This part stands on the knuckle bar of a powered prosthetic hand, carries one finger's hinge and houses its motor; 60 a year, near sweat. From the bar's top front edge at mid-width (y back, z up) it meets a 2 mm knuckle pin at y 15.5, z 14.5 between cheeks 14.2 mm apart; a 3 mm link on a 2 mm pin at y 23, z 22.5; a rod whose eye, in a drive link 12 wide and 5 thick, runs at y 5.5 from z 3.3 to 24, with a shoe 7.6 wide and 3.1 high (from 2.5 below the eye's centre to 0.6 above) at y 10.2 to 11.4 to be guided against 200 N; a motor 10 wide, 12 deep and 27 high at y 34.7, with leads to the bar's back; and a flush gear case with M2.5 screws at y 14.4 and 24.9 (in a 5 mm dowel head), plus one into the bar at y 45.4. The finger's web, underside 18 mm above the pin and reaching 14.5 behind it, must stop just past 12° backward, all within 18.4 mm width and y 49.

Hinge, rod guide and motor housing must keep their places to each other, so I make them one piece. Sintered PA12 allows the closed housing and the lead duct without a mould.

- The hinge block is 13.6 mm wide, 0.3 mm clear of each cheek. The knuckle pin runs in two 3 mm bushes; the link's pin is fast, across a 4 mm slot.
- The shoe slides in a broached T-slot. Its lips carry 200 N on about 11 mm², or 18 MPa, so wear there needs a test. So does their strength: 100 N on each lip, 1.05 mm from its 1.7 mm thick root, bends it with about 44 MPa even if 5 mm of its height shares the load, and PA12 breaks at about 48 MPa. The guide ends at z 23.5, which still holds 2 mm of the shoe when the finger is open.
- Housing walls are 0.85 mm at the sides and about 1 mm at front and back. Its roof, at z 28.8, is the finger's open stop: the web lands on it at about 13°.
- The foot stands 0.2 mm clear of the bar, so the hinge seats on the gear case alone; only the housing's rear end, with its lug, rests on the bar.

CAD program (build123d, mm):

```python
"""Finger base."""

from types import SimpleNamespace as Sizes
from build123d import *

BAR_DEPTH = 49
PIN_D = 2
PIN_FREE = 2.4
PIVOT_BUSH_D = 3
PIVOT_BUSH_L = 2
PIVOT_BUSH_SEAT = 2.95
REAM_STOCK = 0.02  # sintered holes come out 0.1 to 0.3 small, and those that fit are reamed; drawn this much under size
LEAD_IN = 0.3
SIDE_PLAY = 0.3
LONG = Sizes(middle=(5.7, 43.7), lobe=(-8.5, 29), anchor=(7.5, 8), crank=(-9.5, 7.5), core=13.6, width=19, back=14.5, step=6.5, lean=0,
             web=[(12, 18), (20, 18), (20, 38.7), (12, 38.7)])
H_SLOT = 2.2
LONG_BASE = Sizes(knuckle=14.5, guide=23.5, foot=(18, 5), linkage=LONG)
KNUCKLE_Y, BASE_FRONT, BASE_BACK = 15.5, 8.5, 28.7
FOOT_GAP = 0.2  # the foot stands clear of the bar, on the gear case alone
BASE_SLOT, SLOT_FLOOR, SLOT_BACK = 4, 5.6, 26.4
GUIDE_W, GUIDE_BEVEL, GUIDE_BACK = 11.6, (1.5, 3.5), 13  # the rod's guide rises behind the drive link
TOWER_W, TOWER_L, TOWER_H, TOWER_ROOF, TOWER_R, TOWER_PLAY = 12.2, 14.6, 28.8, 1.2, 1.5, 0.25  # motor housing
OPEN_STOP = 14.3  # the housing's roof stands this far above the knuckle at least, and stops the opening finger
LEAD_X = -4.1
DUCT = (2, 1.1)
DUCT_WALL = 1
LUG_Y, LUG_R, LUG_H = 45.4, 3.3, 7.5  # takes the rear screw
ROD_Y = 5.5
SHOE_W = 7.6
SHOE_Y = (4.7, 5.9)
SHOE_R = 1
SHOE_PLAY = 0.08
MOTOR_W = 12
MOTOR_T = 10
MODULE = 0.5
NUT_TEETH, NUT_SHIFT, IDLER_TEETH, MOTOR_TEETH = 14, 0.3, 21, 18
FRONT_IDLER_Y = ROD_Y + MODULE * ((NUT_TEETH + IDLER_TEETH) / 2 + NUT_SHIFT)
REAR_IDLER_Y = FRONT_IDLER_Y + MODULE * IDLER_TEETH
MOTOR_Y = REAR_IDLER_Y + MODULE * (IDLER_TEETH + MOTOR_TEETH) / 2
SLEEVE_HEAD_D = 5
SLEEVE_HEAD_T = 1.2
BASE_INSERT = (2.5, 4)
INSERT_SPARE = 0.7
BUTTON_HEAD = (4.7, 1.4, 1.5)  # ISO 7380 M2.5: across, high, key
BASE_SCREW_HOLE = 2.9
LOW = (Align.CENTER, Align.CENTER, Align.MIN)
HIGH = (Align.CENTER, Align.CENTER, Align.MAX)


def outline(corners):
    """A closed outline through its corners, each rounded by its own radius."""
    with BuildSketch() as sketch:
        with BuildLine():
            if any(len(c) > 2 for c in corners):
                FilletPolyline([c[:2] for c in corners], radius=[c[2] if len(c) > 2 else 0 for c in corners], close=True)
            else:
                Polyline(corners, close=True)
        make_face()
    face = sketch.sketch.face()
    return face if face.normal_at().Z > 0 else -face


def between(xs, ys, radius=0):
    """A rectangle between two limits each way."""
    return outline([(x, y, radius) if radius else (x, y) for x, y in ((xs[0], ys[0]), (xs[1], ys[0]), (xs[1], ys[1]), (xs[0], ys[1]))])


def pin_mouths(points, width):
    """Both ends of pin holes through a piece of that width, each looking outward."""
    return [Plane((side * width / 2, y, z), z_dir=(side, 0, 0)).location for y, z in points for side in (-1, 1)]


def pin_seats(points, width):
    """Holes in which a pin is fast."""
    with BuildPart() as holes:
        for mouth in pin_mouths(points, width):
            with Locations(mouth):
                Cylinder((PIN_D - REAM_STOCK) / 2, width / 2, align=HIGH)
                Cone(PIN_D / 2 - LEAD_IN, PIN_D / 2 + LEAD_IN, 2 * LEAD_IN, align=HIGH)
    return holes.part


def bush_seats(point, width):
    """A free hole for a pin, with a seat for a bush at each end."""
    with BuildPart() as holes:
        with Locations(*pin_mouths([point], width)):
            Cylinder(PIN_FREE / 2, width / 2, align=HIGH)
            Cylinder((PIVOT_BUSH_SEAT - REAM_STOCK) / 2, PIVOT_BUSH_L, align=HIGH)
            Cone(PIVOT_BUSH_D / 2 - LEAD_IN, PIVOT_BUSH_D / 2 + LEAD_IN, 2 * LEAD_IN, align=HIGH)
    return holes.part


GUIDE_AT, GUIDE_SLOT = (0, ROD_Y + sum(SHOE_Y) / 2), (SHOE_W + SIDE_PLAY, SHOE_Y[1] - SHOE_Y[0] + SHOE_PLAY)
sizes = LONG_BASE

knuckle, core = (KNUCKLE_Y, sizes.knuckle), sizes.linkage.core
ay, az = anchor = (KNUCKLE_Y + sizes.linkage.anchor[0], sizes.knuckle + sizes.linkage.anchor[1])
pocket, height = (MOTOR_T + 2 * TOWER_PLAY, MOTOR_W + 2 * TOWER_PLAY), max(TOWER_H, sizes.knuckle + OPEN_STOP)
wall, lips = MOTOR_Y + pocket[1] / 2, ROD_Y + SHOE_Y[0]
with BuildPart() as base:
    with BuildSketch(Plane.YZ):
        add(outline([(BASE_FRONT, 0), (BASE_BACK, 0), (BASE_BACK, az + 3.2, 3), (ay - 3, az + 3.2, 3), (KNUCKLE_Y + 1.5, sizes.knuckle + 4, 2), (BASE_FRONT, sizes.knuckle + 2.5, 2.5)]))
    extrude(amount=core / 2, both=True)
    with BuildSketch(Plane.XY.offset(FOOT_GAP)):
        add(between((-sizes.foot[0] / 2, sizes.foot[0] / 2), (BASE_FRONT, BASE_BACK)))
    extrude(amount=sizes.foot[1] - FOOT_GAP)
    # The rod's guide
    with BuildSketch(Plane.YZ):
        add(outline([(BASE_FRONT, 0), (KNUCKLE_Y + 2, 0), (KNUCKLE_Y + 2, sizes.knuckle + 4), (GUIDE_BACK, sizes.guide, 1),
                     (BASE_FRONT + GUIDE_BEVEL[0], sizes.guide), (BASE_FRONT, sizes.guide - GUIDE_BEVEL[1])]))
    extrude(amount=GUIDE_W / 2, both=True)
    with BuildSketch():
        with Locations(GUIDE_AT):
            Rectangle(*(size - REAM_STOCK for size in GUIDE_SLOT))
        with Locations((0, lips)):
            Rectangle(H_SLOT, 2 * (lips - BASE_FRONT), align=(Align.CENTER, Align.MAX))
            Rectangle(BASE_SLOT, 2 * SHOE_R)
    extrude(amount=sizes.guide, mode=Mode.SUBTRACT)
    # Motor housing with the duct for the leads and the lug for the rear screw
    with BuildPart() as tower:
        with BuildSketch():
            with Locations((0, MOTOR_Y)):
                RectangleRounded(TOWER_W, TOWER_L, TOWER_R)
            add(between((-TOWER_W / 2, LEAD_X + DUCT[0] / 2 + DUCT_WALL), (MOTOR_Y, wall + DUCT[1] + DUCT_WALL), DUCT_WALL))
        extrude(amount=height)
        chamfer(tower.faces().sort_by(Axis.Z)[-1].edges(), TOWER_ROOF / 3)
    with BuildSketch():
        add(outline([(-TOWER_W / 2, wall), (LUG_R, wall), (LUG_R, LUG_Y + LUG_R, LUG_R), (-TOWER_W / 2, LUG_Y + LUG_R, DUCT_WALL)]))
    extrude(amount=LUG_H)
    with Locations((0, MOTOR_Y, 0)):
        Box(*pocket, height - TOWER_ROOF, align=LOW, mode=Mode.SUBTRACT)
    with BuildSketch(Plane.YZ.offset(LEAD_X)):
        add(outline([(wall, 0), (BAR_DEPTH, 0), (wall + DUCT[1], LUG_H - 1), (wall + DUCT[1], height - TOWER_ROOF), (wall, height - TOWER_ROOF)]))
    extrude(amount=DUCT[0] / 2, both=True, mode=Mode.SUBTRACT)
    # Slot for the coupling link
    with BuildSketch(Plane.YZ):
        add(between((0, SLOT_BACK), (SLOT_FLOOR, 50)))
    extrude(amount=BASE_SLOT / 2, both=True, mode=Mode.SUBTRACT)
    add([bush_seats(knuckle, core), pin_seats([anchor], core)], mode=Mode.SUBTRACT)
    # Insert of the front screw; hole that fits round the dowel's head, and the driver's way to the screw in it; hole of the rear screw
    with Locations(Pos(0, FRONT_IDLER_Y, 0) * Rot(180, 0, 0)):
        CounterBoreHole(BASE_SCREW_HOLE / 2, (BASE_INSERT[0] + 1) / 2, BASE_INSERT[1] + INSERT_SPARE, SLOT_FLOOR)
    with Locations(Pos(0, REAR_IDLER_Y, 0) * Rot(180, 0, 0)):
        CounterSinkHole((SLEEVE_HEAD_D - REAM_STOCK) / 2, SLEEVE_HEAD_D / 2 + LEAD_IN, counter_sink_angle=90)
    with Locations((0, REAR_IDLER_Y, SLEEVE_HEAD_T)):
        Cylinder(BUTTON_HEAD[0] / 2 + SIDE_PLAY, height, align=LOW, mode=Mode.SUBTRACT)
    with Locations((0, LUG_Y, LUG_H)):
        Hole(BASE_SCREW_HOLE / 2, LUG_H)

result = base.part
```
